On each side of a pallet stacker two fingers slide 75 mm into a pallet's side and carry the stack. One drive moves both.

Datum in mm: x back from the tips, y from the middle between the fingers. The finger centres are at y ±116. Each runs in liners with an opening of 38 x 16.5. With the fingers out, these lie at x 76 to 86 and 190 to 200.

In each finger lies a catch, 10 thick, reaching from the tip to x 186. It turns on a 5 mm cross pin at x 60, at mid-thickness; a second pin sits at x 80, 1.2 higher.

The drive's pin is at x 276, y 66, 15 above the top face, on two welded lugs. A lift drive 76 wide stands between the fingers, up to x 255 when they are out. A cover limits the length to 298.

One finger may carry 1.8 kN at its tip. 300 a year.

With one drive for two fingers, the simplest link is to cut them as one fork. It is 15 mm S355 plate, laser cut, drilled across for the pins and powder coated with its lugs.

Each finger is 36 mm wide, with an 11 mm slot for the catch, open at the tip. That leaves 25 mm of steel. Bending is greatest in the middle of the front liner, 81 mm from the tip, where the second pin's hole also lies. The hole is 1.2 above mid-thickness, so the neutral axis lies 0.6 below it and 8.1 from the top face. The second moment of area there is 25 x (15³ / 12 + 15 x 0.6² - 5³ / 12 - 5 x 1.8²) = 6500 mm⁴ and the section modulus about 800 mm³, so 1.8 kN gives 182 MPa, just over half the yield strength of 355 MPa.

The slot ends at x 192.5, just behind the catch. The yoke starts at x 262, which clears the lift drive by 7 mm with the fingers out, and is 28 mm wide to seat the lugs. The whole fork is 290 mm long. Corners have a 6 mm radius, so the tips enter a pallet without catching.

The part in build123d (millimetres):

```python
"""Finger. Both fingers of one side, cut in one piece with their yoke. x runs back from 5 in front of the tips, y from the middle between the fingers; z = 0 is the top face."""

import math
from build123d import *

def sin(angle):
    return math.sin(math.radians(angle))


def cos(angle):
    return math.cos(math.radians(angle))


def turned(angle, x, y=0, about=(0, 0)):
    return about[0] + x * cos(angle) - y * sin(angle), about[1] + x * sin(angle) + y * cos(angle)


SIDE_X = (6, 135)
FINGER_T, FINGER_W, FINGER_Y, FINGER_R = 15, 36, 116, 6  # thickness, width, centre from the middle, corner radius
FINGER_TOP, FINGER_TIP = 60, 5
BRIDGE_T = 10
BRACKET_X = 120
LINER_X = (SIDE_X[0] + BRIDGE_T, BRACKET_X + BRIDGE_T)
GRIP_LUG_H = 15
GRIP_PIN = (LINER_X[0] + GRIP_LUG_H, FINGER_TOP + GRIP_LUG_H)
GRIP_CLOSED = 175
GRIP_STROKE = 75
YOKE_X, YOKE_W = GRIP_PIN[0] + GRIP_CLOSED + GRIP_STROKE, 28  # it passes behind the lift actuator
PAWL_X = 65
PAWL_Z = FINGER_TOP - FINGER_T / 2
PAWL_SLOT = 11
PAWL_TILT = 7
PAWL_TAIL = BRACKET_X + GRIP_STROKE - PAWL_X - 4  # it ends 4 short of the rear liner when the fingers are out
PAWL_PIN = (5, 32)
PAWL_STOP = 20
PAWL_PINS = [(PAWL_X, PAWL_Z), turned(PAWL_TILT / 2, PAWL_STOP, 0, (PAWL_X, PAWL_Z))]
FRONT = Plane.XZ  # sketches in x and z

back = YOKE_X + YOKE_W / 2
with BuildPart() as finger:
    with BuildSketch() as face:
        with Locations((FINGER_TIP, 0)):
            Rectangle(back - FINGER_TIP, 2 * FINGER_Y + FINGER_W, align=(Align.MIN, Align.CENTER))
            Rectangle(back - YOKE_W - FINGER_TIP, 2 * FINGER_Y - FINGER_W, align=(Align.MIN, Align.CENTER), mode=Mode.SUBTRACT)
        fillet(face.vertices(), FINGER_R)
        with GridLocations(0, 2 * FINGER_Y, 1, 2):  # the pawls' slots, open at the tips
            SlotCenterToCenter(2 * (PAWL_X + PAWL_TAIL + 1), PAWL_SLOT, mode=Mode.SUBTRACT)
    extrude(amount=-FINGER_T)
    with Locations(FRONT), Locations(*[(x, z - FINGER_TOP) for x, z in PAWL_PINS]):
        Hole(PAWL_PIN[0] / 2)

result = finger.part
```
